A drum hides the turning gear in a robot's base. It comes off in three pieces; this is the smallest, at the right rear.

Datum: the floor and the vertical axis. Angles run anticlockwise from above, with 0° at the front. The piece spans 180° to 240°, between its two neighbours of 395 mm outer radius.

- Base rim: radius 393.4 mm, up to 50 mm high, M6 thread at 210°, height 39 mm. Outside 411 mm radius the raw foot is 31 mm high.
- Seam straps inside: M6 threads at 182° and 238°, height 262 mm.
- The column's deck turns above, its underside at 284 mm.
- A connector box passes through at 180°: 110 mm to each side of centre, up to 152 mm high. Its bolted flanges reach 138 mm, up to 33 mm high.

It only guards: no load, but knocks and washdown. 1,200 a year.

A guard without load can be thin, so it is 1.52 mm DC01, laser-cut flat and then rolled to an outer radius of 395 mm. Rolled to that curve, even thin sheet is stiff enough against knocks. Inside, it clears the base's rim by 0.1 mm.

It stands from 32 to 281 mm. That leaves 1 mm to slide in over the raw foot and 3 mm under the turning deck. Each vertical edge stops 0.05° short of its seam, about 0.3 mm, so the pieces don't bind.

The connector box takes away the lower rear corner. The cut reaches 112 mm from the centre line and 154 mm high, 2 mm clear of the box. A lower step out to 141 mm, 42 mm high, passes the flanges.

Three 7 mm holes suffice: one into the rim and one into the strap at each seam. They are cut before rolling. Powder coating finishes the piece, masked where it earths against the base.

The model, in OpenSCAD:

```openscad
// Right drum shell.

$fn = 96;

STOCK = 3;  // on every cast face that is machined
FOOT_HEIGHT = 28;
DRUM_R = 395;
DRUM_SHEET = 1.52;
DRUM_FOOT = FOOT_HEIGHT + STOCK + 1;
DRUM_TOP = 281;
DRUM_SCREW_Z = 39;
DRUM_SCREWS = [30, 90, 150, 210, 270, 330];
SHELL = [180, 240];  // degrees; the drum comes off in three
SEAM = 0.05;
STRAP_Z = 262;
STRAP_HOLE = 2;
BOX_WIDTH = 220;
BOX_HEIGHT = 124;
BOX_FLANGE = 28;
FLANGE_HALF = BOX_WIDTH / 2 + BOX_FLANGE;
DRUM_NOTCH = [[BOX_WIDTH / 2 + 2, BOX_HEIGHT + 2], [FLANGE_HALF + 3, 14]];  // half width and height, round the junction box
eps = 0.5;

function polar(radius, angle) = radius * [cos(angle), sin(angle)];

// Angles and heights: one at each seam, then those in the base's rim.
function shell_screws(start, end) = concat(
    [[start + STRAP_HOLE, STRAP_Z], [end - STRAP_HOLE, STRAP_Z]],
    [for (k = [0, 360], a = DRUM_SCREWS) if (start < a + k && a + k < end) [a + k, DRUM_SCREW_Z]]
);

module sector(inner, outer, low, high, start, end) {
    rotate([0, 0, start])
        rotate_extrude(angle = end - start, $fn = 720)
            translate([inner, low])
                square([outer - inner, high - low]);
}

// A radial hole through the sheet.
module pierce(angle, z, d) {
    rotate([0, 0, angle])
        translate([DRUM_R - DRUM_SHEET - eps, 0, z])
            rotate([0, 90, 0])
                cylinder(d = d, h = DRUM_SHEET + 2 * eps);
}

module drum_shell(start, end) {
    difference() {
        sector(DRUM_R - DRUM_SHEET, DRUM_R, DRUM_FOOT, DRUM_TOP, start + SEAM, end - SEAM);

        for (notch = DRUM_NOTCH) {
            angle = asin(notch[0] / DRUM_R);
            translate([0, 0, FOOT_HEIGHT])
                linear_extrude(height = notch[1])
                    polygon([[0, 0], polar(2 * DRUM_R, 180 - angle), polar(2 * DRUM_R, 180 + angle)]);
        }

        for (screw = shell_screws(start, end))
            pierce(screw[0], screw[1], 7);
    }
}

drum_shell(SHELL[0], SHELL[1]);
```
